A shelf above the battery in the rear column of a cleaning robot; 2,500 a year. Datum: centreline x, drive axle y (rearward positive), floor z. Underside at z 360.

- It spans side frames whose inner faces are at x ±190, from a bulkhead at y 131 to a rear cover whose inside is at y 230.6 or beyond.
- On top: a 0.75 kg suction fan at (-60, 178), three M4 screws on a 30 mm radius; a vacuum switch at (15, 170), M4 screws 10 mm ahead and behind.
- Underneath: a fuse block at (88, 196), M4 screws 14 mm to each side.
- Two tabs that steady the top of a 6.8 kg battery hang from it at x ±40, y 210 to 213. Each ends in a 12 × 3 mm tongue.
- Passages with bought bushes: 50 mm at (152, 194) and (-152, 158), 34 mm at (-152, 204).
- A 4 mm door hinge pin is held at (-112, 225).

The loads are small and the hole pattern is dense, which suits a flat laser-cut plate. I use 3.04 mm mild steel, the thickness that the bushes and the tabs' tongues fit, and weld it into the frame.

One tenon on each side, y 160 to 190, passes through the side frame and fixes the height. The rear corners are cut off from (190, 216) to (170, 230), to stay inside the rounded cover.

The units have 4.6 mm clearance holes for their M4 screws. The tabs' tongues drop into slots with 0.1 mm of play all round, so the tabs stand in the right place before they are welded.

The hinge pin's hole is reamed to 3.97 mm, so that the 4 mm pin presses in and the door can't lift it out.

The passages leave little steel on the right: 4 mm between the cable and exhaust holes, and 2 mm ahead of the cable hole. With the 9 mm behind the exhaust hole, these strips are all that joins the plate to the right side frame, so that frame's share of the fan's weight has to cross them. I accept that because the share is small: about 5 N of the fan's 7.4 N, which 38 mm from the frame bends the 15 mm of steel to about 8 MPa, and mild steel yields at 235 MPa.

The part in CadQuery (millimetres):

```python
"""Fan plate."""

import math
import cadquery as cq

SIDES = (1, -1)
PLATE = 3.04
CLEAR4 = 4.6
FAN_PLATE_Z = 360
FRAME_X = 190                       # inner face of the side frames
FRAME_OUT = FRAME_X + PLATE
COLUMN_Y = 128
TENON_PLAY = 0.1
FAN_PLATE_TENON = (160, 190)
TAB_TENON = (-6, 6)
DOOR_PIN = (-112, 225)
BATTERY_Y = (106, 217)
BATTERY_LUG = 4
BATTERY_TOP_SCREWS_X = [s * 40 for s in SIDES]


def polar(r, degrees):
    return r * math.cos(math.radians(degrees)), r * math.sin(math.radians(degrees))


FAN = ((-60, 178), [polar(30, 90 + 120 * k) for k in range(3)])             # this and the next two on the fan plate
FUSE = ((88, 196), [(-14, 0), (14, 0)])
VACUUM_SWITCH = ((15, 170), [(0, -10), (0, 10)])
HOSE_WAY = (152, 194)
CABLE_WAY = (-152, 158)
EXHAUST_WAY = (-152, 204)
EXHAUST_HOLE = 34
HARNESS_HOLE = 50


def both(points):
    """A half outline with u >= 0, completed by its mirror image."""
    return [*points, *((-u, v) for u, v in reversed(points) if u)]


def screws_of(unit):
    (x, y), screws = unit
    return [(x + u, y + v) for u, v in screws]


tab_y = BATTERY_Y[1] - BATTERY_LUG - PLATE / 2

plate = (
    cq.Workplane("XY", origin=(0, 0, FAN_PLATE_Z))
    .polyline(both([(FRAME_X, COLUMN_Y + PLATE), (FRAME_X, 216), (170, 230)]))
    .close()
    .extrude(PLATE)
    .pushPoints([(0, sum(FAN_PLATE_TENON) / 2)])
    .rect(2 * FRAME_OUT, FAN_PLATE_TENON[1] - FAN_PLATE_TENON[0])
    .extrude(PLATE)
    .pushPoints([p for unit in (FAN, FUSE, VACUUM_SWITCH) for p in screws_of(unit)])
    .circle(CLEAR4 / 2)
    .cutBlind(PLATE)
    .pushPoints([HOSE_WAY, CABLE_WAY])
    .circle(HARNESS_HOLE / 2)
    .cutBlind(PLATE)
    .pushPoints([EXHAUST_WAY])
    .circle(EXHAUST_HOLE / 2)
    .cutBlind(PLATE)
    .pushPoints([DOOR_PIN])
    .circle(3.97 / 2)
    .cutBlind(PLATE)
    .pushPoints([(x, tab_y) for x in BATTERY_TOP_SCREWS_X])
    .rect(TAB_TENON[1] - TAB_TENON[0] + 2 * TENON_PLAY, PLATE + 2 * TENON_PLAY)
    .cutBlind(PLATE)
)

result = plate
```
